Design the forearm of a robot that carries 20 kg. Its roll axis is the x axis; x counts from the elbow, and y is the direction of the wrist's tilt axis.

- Rear, x = 223: a steel hub with a 60 mm spigot, 4 long, and eight M8 bolts on an 80 circle. Peak twist 180 Nm.
- The wrist tilts about x = 860. It is 92 wide, its tail sweeps a radius of 98, and its far trunnion runs in a ball bearing, 37 × 7, ending at y = 56.
- The near side of the wrist is carried by a gear housing that joins the forearm at x = 729, y = −26. It has four M6 bolts at x = 742 and 754, z = ±52, and two 6 mm pins at x = 747, z = ±35.
- Two motors, 60 square, hang on that housing back to x = 539 and go in with it from the −y side.

Cables come through the hub. Splashes must stay out. 1,500 a year.

The forearm has to be light, hollow and open on one side. It is a cored sand casting in A356, temper T6, with 7 mm walls, machined from two sides.

It starts as a round tube, 116 across, and widens to a box where the motors lie. The −y side is milled flat at y = −38 and has two openings: a hatch of 104 × 68 for the cables, and a bay 98 wide through which motors and gear housing go in as one unit. The core leaves by these openings and the 50 mm bore at the hub, and covers close the two in the flat.

Only the far cheek of the fork is cast on. It stands at y = 47, 1 mm off the wrist, and holds the ball bearing. The gear housing forms the other cheek, so the wrist enters from the side. The fork's throat clears the wrist's tail by at least 12.

At the hub the payload bends the joint with 196 N × 0.637 m + 45 = 170 Nm, about 1.1 kN on the most loaded M8.

The part in FreeCAD (millimetres):

```python
"""Forearm."""

import FreeCAD as App
import Part
from FreeCAD import Vector
from math import acos, atan2, cos, degrees, hypot, radians, sin, tan


def polar(radius, angle, about=(0, 0)):
    return about[0] + radius * cos(radians(angle)), about[1] + radius * sin(radians(angle))


def bolt_circle(d, count, first=0, about=(0, 0)):
    return [polar(d / 2, first + 360 * k / count, about) for k in range(count)]


def grid(us, vs):
    return [(u, v) for u in us for v in vs]


def both(v):
    return -v, v


WRIST_CENTRE = (860, 0)
DRAFT = 1.5
LEAD_IN = 0.5
BEARING_FIT = 0.01  # on a journal: m5 if added, g5 if taken off; off a seat: M7
ZERO_NOTCH = 4
DRILL_POINT = 140
PITCH = {4: 0.7, 6: 1, 8: 1.25}
B6805 = (25, 37, 7)
WAY = 50  # bore of J4 and J6


class J4_HUB:
    face = 223
    spigot = (60, 4)
    pcd = 80
    bolts = 8
    zero = 165


class FOREARM:
    rows = [(217, -58, 58, 58, 55, 55), (325, -58, 58, 58, 55, 55), (470, -58, 72, 60, 16, 20), (770, -58, 72, 60, 16, 20)]
    wall = 7
    rear_wall = 247
    flat = 325
    seat = -38
    joint = 729
    step = -26
    crotch = 110
    cheek = 47
    end = 55
    hatch = (348, 452, 34)
    bay = (484, 49)
    bolts = grid((742, 754), both(52))
    dowels = grid([747], both(35))
    tie = (459, -16)
    tie_holes = grid([0], both(9))


class FLAT_COVER:
    screws = grid((340, 401, 459), both(41))


class MOTOR_COVER:
    screws = grid([474], both(42)) + grid((521, 592, 663, 720), both(55))


class WRIST:
    far_shoulder = (29, 49)


WAYS = {"X": Vector(1, 0, 0), "Y": Vector(0, 1, 0)}


def spot(axis, height, at=(0, 0)):
    """A point on the level square to an axis; its coordinates there are (y, z) or (x, z)."""
    return Vector(height, at[0], at[1]) if axis == "X" else Vector(at[0], height, at[1])


def around(centre, points):
    return [(centre[0] + u, centre[1] + v) for u, v in points]


def belt(axis, height, circles):
    """The wire of a belt laid anticlockwise round circles (u, v, r); an r of 0 is a sharp corner."""
    pairs = list(zip(circles, circles[1:] + circles[:1]))
    normals = [degrees(atan2(b[1] - a[1], b[0] - a[0]) - acos((a[2] - b[2]) / hypot(b[0] - a[0], b[1] - a[1]))) for a, b in pairs]
    edges = []
    for k, (a, b) in enumerate(pairs):
        sweep = (normals[k] - normals[k - 1]) % 360
        if a[2]:
            edges.append(Part.Arc(*[spot(axis, height, polar(a[2], normals[k - 1] + sweep * f, a)) for f in (0, 0.5, 1)]).toShape())
        start, end = polar(a[2], normals[k], a), polar(b[2], normals[k], b)
        edges.append(Part.LineSegment(spot(axis, height, start), spot(axis, height, end)).toShape())
    return Part.Wire(edges)


def outline(axis, height, corners, inset=0):
    """A convex polygon of corners (u, v, radius), anticlockwise; an inset needs rounded corners."""
    circles = []
    for k, (u, v, radius) in enumerate(corners):
        here = Vector(u, v, 0)
        before, after = corners[k - 1], corners[(k + 1) % len(corners)]
        back = (Vector(before[0], before[1], 0) - here).normalize()
        on = (Vector(after[0], after[1], 0) - here).normalize()
        centre = here + (back + on) * (radius / on.cross(back).Length)
        circles.append((centre.x, centre.y, radius - inset))
    return belt(axis, height, circles)


def oblong(u0, u1, v0, v1, radius=0):
    return [(u0, v0, radius), (u1, v0, radius), (u1, v1, radius), (u0, v1, radius)]


def drafted(start, end, corners):
    """An outline extruded along y from one level to another, with draft."""
    inset = abs(end - start) * tan(radians(DRAFT))
    return Part.makeLoft([outline("Y", start, corners), outline("Y", end, corners, inset)], True, True)


def wedge(corners):
    """A polygon of corners (x, y) that runs through the whole width of the part."""
    points = [Vector(x, y, -100) for x, y in corners]
    return Part.Face(Part.makePolygon(points + points[:1])).extrude(Vector(0, 0, 200))


def spun(points):
    """A lathe profile of (diameter, z) revolved about z."""
    corners = [Vector(d / 2, 0, z) for d, z in points]
    return Part.Face(Part.makePolygon(corners + corners[:1])).revolve(Vector(0, 0, 0), Vector(0, 0, 1), 360)


def sink(axis, top, points, profile):
    """A round feature at each point; its profile is (diameter, depth)."""
    cutter = spun(profile)
    turn = App.Rotation(Vector(0, 0, 1), WAYS[axis])
    return [cutter.transformed(App.Placement(spot(axis, top, at), turn).toMatrix()) for at in points]


def tip(d):
    return d / 2 / tan(radians(DRILL_POINT / 2))


def seat(axis, top, bottom, d, points):
    """An H7 bore with its lead-in."""
    deep = abs(top - bottom)
    return sink(axis, top, points, [(0, 0), (d + 2 * LEAD_IN, 0), (d, LEAD_IN), (d, deep), (0, deep)])


def drilled(axis, top, bottom, d, points):
    deep = abs(top - bottom) + LEAD_IN
    return sink(axis, top, points, [(0, 0), (d, 0), (d, deep), (0, deep + tip(d))])


def tapped(axis, top, bottom, screw, points):
    length, core = abs(top - bottom), round(screw - PITCH[screw] + 0.001, 1)
    deep = length + 2 * PITCH[screw]
    return sink(axis, top, points, [(0, 0), (screw, 0), (screw, length), (core, length), (core, deep), (0, deep + tip(core))])


def reamed(axis, top, bottom, d, points):
    length, core = abs(top - bottom), d - 0.2
    deep = length + 1
    return sink(axis, top, points, [(0, 0), (d, 0), (d, length), (core, length), (core, deep), (0, deep + tip(core))])


def box_section(near, far, half, near_corner, far_corner):
    """The corners of a rounded section across x, drafted both ways from y = 0."""
    a, b = (half - abs(y) * tan(radians(DRAFT)) for y in (near, far))
    return [(near, -a, near_corner), (0, -half, 0), (far, -b, far_corner), (far, b, far_corner), (0, half, 0), (near, a, near_corner)]


def box_loft(rows):
    return Part.makeLoft([outline("X", x, box_section(*row)) for x, *row in rows], True, True)


def forearm_body():
    f = FOREARM
    _, near, far, half, near_corner, far_corner = f.rows[-1]
    last = (near, far, f.end, near_corner, far_corner)
    body = box_loft(f.rows + [(WRIST_CENTRE[0], *last)])
    half_section = [(near, 0, 0), (far, 0, 0)] + box_section(*last)[3:]
    end = Part.Face(outline("X", WRIST_CENTRE[0], half_section)).revolve(Vector(WRIST_CENTRE[0], 0, 0), Vector(0, 1, 0), 180)
    pad = oblong(430, 482, -half - 2.5, half + 2.5, 4)
    near_pad = drafted(0, f.seat - 10, pad)
    far_pad = drafted(0, 8, pad)
    far_pad = far_pad.makeFillet(2, [e for e in far_pad.Edges if e.CenterOfMass.y > 7.99])
    body = body.multiFuse([end, near_pad, far_pad]).removeSplitter()
    raw = f.seat - 2
    return body.cut(wedge([(f.flat, raw), (1000, raw), (1000, -100), (f.flat - 16, -100)]))


def forearm_cores():
    """The hollow with its two cover openings, and the gap of the fork."""
    f, w = FOREARM, FOREARM.wall
    rows = [(x, near + w, far - w, half - w, a - w, b - w) for x, (_, near, far, half, a, b) in zip((f.rear_wall, f.rows[1][0], f.rows[2][0], f.joint + 4), f.rows)]
    (rear, half), front = f.bay, f.joint + 3
    core = box_loft(rows)
    core = core.cut(wedge([(f.flat - w, f.seat + 14), (1000, f.seat + 14), (1000, -100), (f.flat - 60, -100)]))
    way = Part.makeCylinder(WAY / 2, f.rear_wall + 5 - (J4_HUB.face - 40), Vector(J4_HUB.face - 40, 0, 0), WAYS["X"])
    hatch = drafted(-15, f.seat - 25, oblong(*f.hatch[:2], *both(f.hatch[2]), 12))
    bay = drafted(-15, f.seat - 25, [(rear, -half, 8), (front, -half, 3), (front, half, 3), (rear, half, 8)])
    core = core.multiFuse([way, hatch, bay]).removeSplitter()
    deep = f.cheek - 2 - (f.seat - 15)
    radius = f.crotch + 2
    fork = Part.makeCone(radius, radius - deep * tan(radians(1)), deep, spot("Y", f.seat - 15, WRIST_CENTRE), WAYS["Y"])
    return core, fork


J4_BOLTS = bolt_circle(J4_HUB.pcd, J4_HUB.bolts, 22.5)

f = FOREARM
far_bearing = WRIST.far_shoulder[1] + B6805[2]
piece = forearm_body()
for core in forearm_cores():
    piece = piece.cut(core)

# seats of the covers and of the wrist drive
piece = piece.cut(Part.makeBox(790 - (f.flat + 1), 2, 160, Vector(f.flat + 1, f.seat - 2, -80)))
piece = piece.cut(Part.makeBox(790 - f.joint, f.step - f.seat, 160, Vector(f.joint, f.seat, -80)))
piece = piece.cut(Part.makeCylinder(f.crotch - 0.5, 2, spot("Y", f.cheek - 2, WRIST_CENTRE), WAYS["Y"]))
piece = piece.cut(seat("Y", f.cheek, far_bearing, B6805[1] - BEARING_FIT, [WRIST_CENTRE]))
piece = piece.cut(Part.makeCylinder(32 / 2, 1, spot("Y", far_bearing, WRIST_CENTRE), WAYS["Y"]))
piece = piece.cut(tapped("Y", f.seat, f.seat + 10.5, 4, FLAT_COVER.screws + MOTOR_COVER.screws))
piece = piece.cut(tapped("Y", f.step, f.step + 18, 6, f.bolts))
piece = piece.cut(reamed("Y", f.step, f.step + 9, 6, f.dowels))
tie_slot = belt("Y", f.seat, [(*at, 3.5) for at in around(f.tie, f.tie_holes)])  # for a cable tie
piece = piece.cut(Part.Face(tie_slot).extrude(Vector(0, 2, 0)))
piece = piece.cut(drilled("Y", f.seat + 2, f.seat + 14, 5.5, around(f.tie, f.tie_holes)))

# J4 face
piece = piece.cut(Part.makeBox(50, 200, 200, Vector(J4_HUB.face - 50, -100, -100)))
piece = piece.cut(seat("X", J4_HUB.face, J4_HUB.face + J4_HUB.spigot[1] + 1, J4_HUB.spigot[0], [(0, 0)]))
piece = piece.cut(tapped("X", J4_HUB.face, J4_HUB.face + 19, 8, J4_BOLTS))
zero_notch = belt("X", J4_HUB.face, [(*polar(radius, J4_HUB.zero), ZERO_NOTCH / 2) for radius in (56, 62)])
piece = piece.cut(Part.Face(zero_notch).extrude(Vector(4, 0, 0)))

result = piece.removeSplitter()
Part.show(result)
```
